Each lens pair in a 6 kW laser cutting head needs its rims held 6 mm apart inside a 30.1 mm bore, where a threaded ring clamps the stack from one end. The lenses are fused silica, 30 mm across, with flat rims outside 24 mm diameter, and the beam fills up to that diameter; 120 spacers are needed a year for two pairs per head.

The spacer is a plain ring, and its two end faces do the work: if they aren't parallel, the clamped lenses tilt. Turning from 6061 bar gives both faces and the 6 mm length to close limits, and aluminium is soft enough to spare the glass.

The outside is 30 mm, so it drops into the seat with 0.05 mm all round and centres itself. The bore is 27 mm. That keeps the metal 1.5 mm away from the edge of the beam, where stray light would heat it, and still leaves a 1.5 mm wide ring on the flat part of each rim. The clamping force passes straight from rim to rim, and the glass isn't bent.

CAD program (build123d, mm):

```python
"""Lens spacer."""

import math
from collections import namedtuple
from build123d import *

PZ = (0, 0, 1)
PITCH = {3: 0.5, 4: 0.7, 5: 0.8, 6: 1, 8: 1.25, 10: 1.5, 12: 1.75, 16: 2, 20: 2.5}
TAP_DRILL = {3: 2.5, 4: 3.3, 5: 4.2, 6: 5, 8: 6.8, 10: 8.5, 12: 10.2, 16: 14, 20: 17.5}
DRILL_POINT = 140
RAMP = math.tan(math.radians(30))
REAM_STOCK, REAM_PAST = 0.2, 1.5
Drill = namedtuple("Drill", "name at out d depth point", defaults=[DRILL_POINT])
Ream = namedtuple("Ream", "name at out d depth")
Tap = namedtuple("Tap", "name at out m depth")
Pocket = namedtuple("Pocket", "name out floor height outline island faced lead", defaults=(None, False, None))
Chamfer = namedtuple("Chamfer", "name at out d lead")
Ticks = namedtuple("Ticks", "name out floor height radius edge count")
Rebate = namedtuple("Rebate", "name out floor height path d")


def rect(u0, u1, v0, v1, r=0):
    return [(u0, v0, r), (u1, v0, r), (u1, v1, r), (u0, v1, r)]


def level(axis, value):
    """The sketch plane across an axis; its coordinates are the two other axes in their order."""
    return Plane.YZ.offset(value) if axis[0] else Plane.XZ.offset(-value) if axis[1] else Plane.XY.offset(value)


def turns(corners):
    """Each corner with its radius and the directions in and out."""
    points = [Vector(*c[:2]) for c in corners]
    for k, point in enumerate(points):
        radius = corners[k][2] if len(corners[k]) > 2 else 0
        yield point, radius, (point - points[k - 1]).normalized(), (points[(k + 1) % len(points)] - point).normalized()


def inset(corners, by):
    """The outline moved inward."""
    hand = math.copysign(1, sum(a[0] * b[1] - a[1] * b[0] for a, b in zip(corners, corners[1:] + corners[:1])))
    moved = []
    for point, radius, a, b in turns(corners):
        shift = Vector(-a.Y - b.Y, a.X + b.X) * (hand * by / (1 + a.dot(b)))
        convex = math.copysign(1, a.cross(b).Z * hand)
        moved.append((point.X + shift.X, point.Y + shift.Y, max(radius - by * convex, 1) if radius else 0))
    return moved


def rounded(corners, closed=True):
    """The wire through corners that are rounded by their third number."""
    arcs = []
    for point, radius, a, b in turns(corners):
        half = math.radians(a.get_angle(b)) / 2
        back = radius * math.tan(half)
        arcs.append((point - a * back, point + (b - a).normalized() * (radius / math.cos(half) - radius) if radius else None, point + b * back))
    edges = []
    for k, (start, middle, end) in enumerate(arcs):
        if middle is not None:
            edges.append(Edge.make_three_point_arc(start, middle, end))
        following = arcs[(k + 1) % len(arcs)][0]
        if (following - end).length > 1e-5 and (closed or k < len(arcs) - 1):
            edges.append(Edge.make_line(end, following))
    return Wire(edges)


def profile(corners, plane=Plane.XY):
    return plane * Face(rounded(corners))


def tapered(axis, sections, mode=Mode.ADD):
    """Lofts (level, outline) pairs along an axis with straight flanks."""
    return loft([profile(corners, level(axis, value)) for value, corners in sections], ruled=True, mode=mode)


def broken(section):
    """The points (r, z) of a turned section, each corner chamfered by its third number."""
    points = []
    for point, size, a, b in turns(section):
        points += [point - a * size, point + b * size] if size else [point]
    return [(p.X, p.Y) for p in points]


def spin(section, origin=(0, 0, 0), axis=PZ, mode=Mode.ADD, blend=False):
    """Revolves a section (r, z); its third numbers are chamfers, or radii with blend."""
    across = Plane(origin, z_dir=axis).x_dir
    plane = Plane(origin, x_dir=across, z_dir=across.cross(Vector(axis)))
    return revolve(profile(section if blend else broken(section), plane), Axis(origin, axis), mode=mode)


def sleeve(bore, outside, z0, z1, edge=0):
    return [(bore / 2, z0, edge if bore else 0), (outside / 2, z0, edge), (outside / 2, z1, edge), (bore / 2, z1, edge if bore else 0)]


def point_of(d, angle=DRILL_POINT):
    return d / 2 / math.tan(math.radians(angle / 2))


def drill_depth(tap):
    return tap.depth + 3 * PITCH[tap.m]


def hole_section(cut):
    if isinstance(cut, Tap):
        r, deep = TAP_DRILL[cut.m] / 2, drill_depth(cut)
        return [(0, 1), (cut.m / 2, 1), (cut.m / 2, -cut.depth), (r, -cut.depth), (r, -deep), (0, -deep - point_of(2 * r))]
    r = cut.d / 2
    if isinstance(cut, Chamfer):
        return [(0, 0), (r + cut.lead, 0), (r, -cut.lead), (0, -cut.lead)]
    if isinstance(cut, Drill):
        return [(0, 1), (r, 1), (r, -cut.depth), (0, -cut.depth - point_of(cut.d, cut.point))]
    if isinstance(cut, Ream):
        pilot, deep = r - REAM_STOCK / 2, cut.depth + REAM_PAST
        return [(0, 1), (r, 1), (r, -cut.depth), (pilot, -cut.depth), (pilot, -deep), (0, -deep - point_of(2 * pilot))]
    mouth = [(r + cut.lead, cut.over), (r + cut.lead, 0)][cut.over == 0:] + [(r, -cut.lead)] if cut.lead else [(r, cut.over)]
    return [(0, cut.over), *mouth, (r, -cut.depth), (0, -cut.depth)]


def machine(cuts):
    """Takes faces, pockets, bores, drilled and tapped holes out of the part that is being built."""
    for cut in cuts:
        if isinstance(cut, Pocket):
            floor = profile(cut.outline, level(cut.out, cut.floor))
            if cut.island:
                floor = floor.cut(profile(cut.island, level(cut.out, cut.floor)))
            extrude(floor, amount=cut.height, dir=cut.out, mode=Mode.SUBTRACT)
            if cut.lead:
                mouth, wide = cut.lead
                tapered(cut.out, [(mouth - sum(cut.out) * wide / RAMP, cut.outline), (mouth, inset(cut.outline, -wide))], Mode.SUBTRACT)
        elif isinstance(cut, Ticks):
            tick = extrude(profile(rect(cut.radius - 0.5, cut.edge + 2, -0.5, 0.5, 0.5), level(cut.out, cut.floor)), amount=cut.height, dir=cut.out, mode=Mode.PRIVATE)
            add([Rot(0, 0, 360 * k / cut.count) * tick for k in range(cut.count)], mode=Mode.SUBTRACT)
        elif isinstance(cut, Rebate):
            extrude(level(cut.out, cut.floor) * Face(rounded(cut.path, False).offset_2d(cut.d / 2)), amount=cut.height, dir=cut.out, mode=Mode.SUBTRACT)
        else:
            tool = spin(hole_section(cut), mode=Mode.PRIVATE)
            add([Plane(point, z_dir=cut.out).location * tool for point in cut.at], mode=Mode.SUBTRACT)


LENS_D = 30
LENS_GAP = 6
LENS_SPACER = sleeve(27, LENS_D, 0, LENS_GAP)
section = LENS_SPACER
cuts = ()

with BuildPart() as part:
    spin(section)
    machine(cuts)

result = part.part
```
